A robot's elbow motor drives its gear through a hollow shaft, at up to 3,030 rpm and 2.1 N m, round a separate 19 mm cable tube. From the output end, z = 0, the shaft carries: a 30 × 42 × 7 bearing at z = 0 to 7; the gear's wave generator, bore 33, at 8.5 to 17.5, with four M3 × 10 screws on a 41 mm circle, heads toward the output; a 50 mm grease seal at 35 to 39; the rotor, bore 51, at 44.5 to 65.5; and a second 30 × 42 × 7 bearing at 71 to 78, which takes the gear's thrust, with a 2 mm washer behind it. Then comes a brake stack of bore 25 between standard 25 mm circlips, whose lower faces lie at 80 and 89.2. Its washers, and an encoder disc that stops on the shaft's end at 95.35, are driven by flats 23.4 across. 2,500 shafts are needed a year.

Everything from the rotor on slides on from the brake end, so the diameters fall that way: 51, 30, 25. A 54 mm collar stops the rotor, which is bonded on a seat of 50.96.

The 21 mm bore clears the cable tube by 1 mm all round.

Only one bearing may locate the shaft, or heat would load both. The rear journal, 30.01 mm, is a press fit. The front one, 29.99, slides, and has 0.5 mm free before the next shoulder.

A 50 mm land does two jobs: its end face takes the M3 threads, and its skin is the seal's track.

C45 can be hardened locally, so only the track is, and the seats are ground. It is turned from 60 mm round bar and drilled through: hollow bar wide enough for the collar is stocked with bores from about 28 mm, which would leave nothing of the 25 mm end. The flats leave the thinnest wall, (23.4 − 21) / 2 = 1.2 mm, which 2.1 N m stresses by only about 2 MPa.

The model, in OpenSCAD:

```openscad
// Mid motor shaft, the elbow's. Here the output end lies at z = -65: add 65 to a height to get the brief's.

$fn = 96;
eps = 0.01;

PITCH = 0.5;  // M3
EDGE = 0.4;
GEAR_PILOT = 3;
// the rear bearing is pressed on (k5) and locates the shaft; the front one is pressed in (M6, with retaining compound) and slides on its journal (g5)
BEARING_WIDTH = 7;
BEARING_FIT = 0.01;
BEARING_FLOAT = 0.5;
BEARING_WASHER = 2;  // between the rear bearing and the lower circlip
CENTRING = 0.01;  // play of the gear's pilot and of the wave generator's hub: with the front journal's, 0.03 of run-out
WAVE_SCREWS = 4;
CARRIER_WALL = 1;
SHAFT_END = 25;
SHAFT_BORE = 21;
// DIN 471 25 x 1.2
CLIP = 1.2;
CLIP_GROOVE = 23.9;
CLIP_SLOT = 1.3;
WASHER = 1;
PRESSURE_PLATE = 2;
SHAFT_FLATS = 23.4;
FACING = 0.6;
GLUE_LINE = 0.05;
LINING = FACING + GLUE_LINE;
STAR = 2;
SPRING_RESERVE = 0.6;
SHIM = 0.5;
DISC_ROOM = 1.7;

// The sizes of the joint
face = -74;
plate = 9.8;
gap = 4.2;
gear_width = 23.5;
gear_m = 4;
seal = 6;
wave_width = 9;
wave_bore = 33;
wave_pcd = 41;
wave_m = 3;
wave_length = 10;
land = 50;
stack_length = 17;
coil = 5.5;
rotor_bore = 51;
spring_sheet = 0.6;
bearing = 30;

// The diameters and the heights along its axis that follow from them
journal = bearing + BEARING_FIT;
front_journal = bearing - BEARING_FIT;
neck = wave_bore - CENTRING;
end = face + plate + gap;  // the housing's output end
gear_face = end - 1;
gear_ring = end + seal + 0.5 + gear_m;
gear_seat = gear_ring + gear_width;
wave = gear_face + GEAR_PILOT + 1.5;
stack = gear_seat + CARRIER_WALL + 1 + coil;
rear = stack + stack_length + coil + 2;  // inside of the rear wall
front = gear_face + GEAR_PILOT - BEARING_WIDTH;
clip = rear + BEARING_WIDTH + BEARING_WASHER;
star = clip + CLIP + SHIM + spring_sheet + SPRING_RESERVE + PRESSURE_PLATE + LINING;
top_clip = star + STAR + LINING + WASHER;
board = star + 12;
shaft_top = board - DISC_ROOM - 0.5;

wave_thread = wave_length - (wave_width - wave_m - 0.2) + 1.5 * PITCH;

shoulder = bearing + 3;
collar = rotor_bore + 3;
rotor = rotor_bore - 0.04;
tail = SHAFT_END - 0.04;
wave_top = wave + wave_width;
rotor_low = stack - 2;
rotor_top = stack + stack_length;
bearing_top = rear + BEARING_WIDTH - 0.1;
front_top = front + BEARING_WIDTH + BEARING_FLOAT;

// The pressure plate can follow the spring until that is flat.
flats_start = star - LINING - PRESSURE_PLATE - SPRING_RESERVE;

function point(c) = [c[0] / 2, c[1]];

// A closed half section as [radius, z], from corners [diameter, z] or [diameter, z, chamfer].
function chamfered(corners) = let (n = len(corners)) [
    for (k = [0 : n - 1])
        let (
            c = corners[k],
            p = point(c),
            near = [point(corners[(k + n - 1) % n]), point(corners[(k + 1) % n])]
        )
        each (len(c) > 2 ? [for (q = near) p + (q - p) / norm(q - p) * c[2]] : [p])
];

shaft_outline = chamfered([
    [front_journal, front, EDGE],
    [front_journal, front_top],
    [neck, front_top, 0.3],
    [neck, wave_top],
    [land, wave_top, 0.6],
    [land, rotor_low - 2],
    [collar, rotor_low - 2],
    [collar, rotor_low],
    [rotor, rotor_low],
    [rotor, rotor_top, EDGE],
    [shoulder, rotor_top],
    [shoulder, rear],
    [journal, rear],
    [journal, bearing_top, EDGE],
    [tail, bearing_top],
    for (z = [clip, top_clip + CLIP - CLIP_SLOT])
        each [[tail, z], [CLIP_GROOVE, z], [CLIP_GROOVE, z + CLIP_SLOT], [tail, z + CLIP_SLOT]],
    [tail, shaft_top, EDGE],
    [SHAFT_BORE, shaft_top, EDGE],
    [SHAFT_BORE, front, EDGE]
]);

// A blind thread that runs up from z = 0, with the run-out of the core hole beyond it.
module tapped(m, depth) {
    translate([0, 0, -eps]) {
        cylinder(d = m, h = depth + eps);
        cylinder(d = m - PITCH, h = depth + 1.5 * PITCH + 0.1 + eps);
    }
}

module two_flats(across, start, end) {
    for (angle = [0, 180])
        rotate([0, 0, angle])
            translate([across / 2, -across / 2, start])
                cube([2, across, end - start]);
}

difference() {
    rotate_extrude()
        polygon(shaft_outline);

    // evenly spaced, half a step off the x axis
    for (k = [0 : WAVE_SCREWS - 1])
        rotate([0, 0, (k + 0.5) * 360 / WAVE_SCREWS])
            translate([wave_pcd / 2, 0, wave_top])
                tapped(wave_m, wave_thread);

    two_flats(SHAFT_FLATS, flats_start, shaft_top + eps);  // these drive the friction washers and the code disc
}
```
